Users top up a vacuum pump's oil through an M16 x 1.5 hole in the aluminium tank's roof, which is about 6 mm thick there. The part closes that hole by pressing on a flat rubber washer, 16 mm inside and 27 mm outside, that is 0.8 mm thick when squeezed. It should turn by hand or with a common spanner. The hole's axis is 21 mm from the roof's end edge. Inside is oil mist at atmospheric pressure, with oil up to 80 °C. We need 3,000 a year.

There is no pressure to hold, only mist and splashes, so a plastic plug will do. Polypropylene stands cool mineral oil; how much it swells at 80 °C is to be tested. It is moulded with its thread, which saves a turning operation.

The thread is 9 mm long. After the washer it reaches 8.2 mm down, so it uses the roof's full 6 mm, about four turns. A collar 28 mm in diameter and 2.5 mm thick covers the whole washer and stays 7 mm inside the roof's edge.

Above it stands a hexagon 19 mm across flats and 9 mm high, enough for fingers and for a standard spanner. It tapers by 1° to leave the mould.

A core from below, 11.6 mm wide at the mouth, hollows thread and hexagon up to a 2.5 mm top. Without it the hexagon would be a thick lump that sinks as it cools. Inside corners have 0.6 mm radii.

CAD program (build123d, mm):

```python
"""Fill plug."""

from build123d import *

UP = (Align.CENTER, Align.CENTER, Align.MIN)
FILL_THREAD, FILL_COLLAR, FILL_H = 9, 2.5, 11.5


def on(z, *places):
    return Locations(*[(x, y, z) for x, y in places])


def inside_corners(edges):
    return [edge for edge in edges if edge.is_interior]


def turned(outline, inside=0):
    with BuildPart() as piece:
        with BuildSketch(Plane.XZ):
            Polygon((inside / 2, outline[0][1]), *outline, (inside / 2, outline[-1][1]), align=None)
        revolve(axis=Axis.Z)
    return piece.part


with BuildPart() as plug:
    add(turned([(7, -FILL_THREAD), (8, 1 - FILL_THREAD), (8, 0), (14, 0), (14, FILL_COLLAR)]))
    with BuildSketch(Plane.XY.offset(FILL_COLLAR)):
        RegularPolygon(9.5, 6, major_radius=False)
    extrude(amount=FILL_H - FILL_COLLAR, taper=1)
    with on(-FILL_THREAD, (0, 0)):
        Cone(5.8, 5.5, FILL_THREAD + FILL_H - FILL_COLLAR, align=UP, mode=Mode.SUBTRACT)
    fillet(inside_corners(plug.edges().filter_by(Plane.XY)), 0.6)

result = plug.part
```
